- Seals a filter cassette against the rear wall of a dust bin, so that no air passes round the filter.
- Datum: the cassette's lower edge, seen from behind.
- Cassette: 104 by 45 mm, corners 2.5. Its frame is 1.3 mm wide at the edge; inside that lies the filter's own soft rim, to 3.2 mm from the edge. Frame and rim are flush.
- The bin's wall is parallel to it, with a gap of 2.2 mm.
- The wall's outlet, 64 by 13 mm, begins 1.7 mm above the datum, in the middle.
- Suction reaches 4,300 Pa and draws the cassette toward the wall.
- The owner takes the filter out often, and changes it as a unit.
- 300,000 a year, plus spares.

The gap is small and even and the force to close it must stay low, so a flat frame of soft foam is enough. It is cut from sheet on a steel-rule die, which costs little and suits spares.

The sheet is 3 mm thick and is squeezed to 2.2 mm, about a quarter. With a blocked filter, suction adds 4,300 Pa × 35 cm² = 15 N and presses it tighter.

Its outline follows the cassette. The strip is 4.2 mm wide: it bridges the frame and the filter's rim and goes 1 mm further, so it also closes the joint between those two. It is bonded to the filter and leaves the bin with it.

The weak place is below the outlet. There only 1.7 mm of the strip bears on the wall, and the rest covers the outlet's lowest 2.5 mm. I accept that, because a narrower strip would bear no better there and would lose its hold on the filter's rim.

CAD program (CadQuery, mm):

```python
"""Filter gasket. Between the cassette and the bin's rear wall, squeezed to 2.2; drawn unsqueezed.
The origin is in the cassette's middle, 22.5 from its lower edge, and the face at z 0 lies on the cassette."""

import cadquery as cq

BIN_Z, BIN_TOP, BIN_WALL = 14.8, 65.5, 2.5
FILTER_HALF = 52

FILTER_Z = (BIN_Z + BIN_WALL + 0.15, BIN_TOP - 3.05)


def filter_outline(inset):
    return (
        cq.Sketch()
        .rect(2 * (FILTER_HALF - inset), FILTER_Z[1] - FILTER_Z[0] - 2 * inset)
        .vertices()
        .fillet(max(2.5 - inset, 0.6))
        .reset()
    )


result = (
    cq.Workplane("XY")
    .placeSketch(filter_outline(0))
    .extrude(3)
    .cut(cq.Workplane("XY").placeSketch(filter_outline(4.2)).extrude(3))
)
```
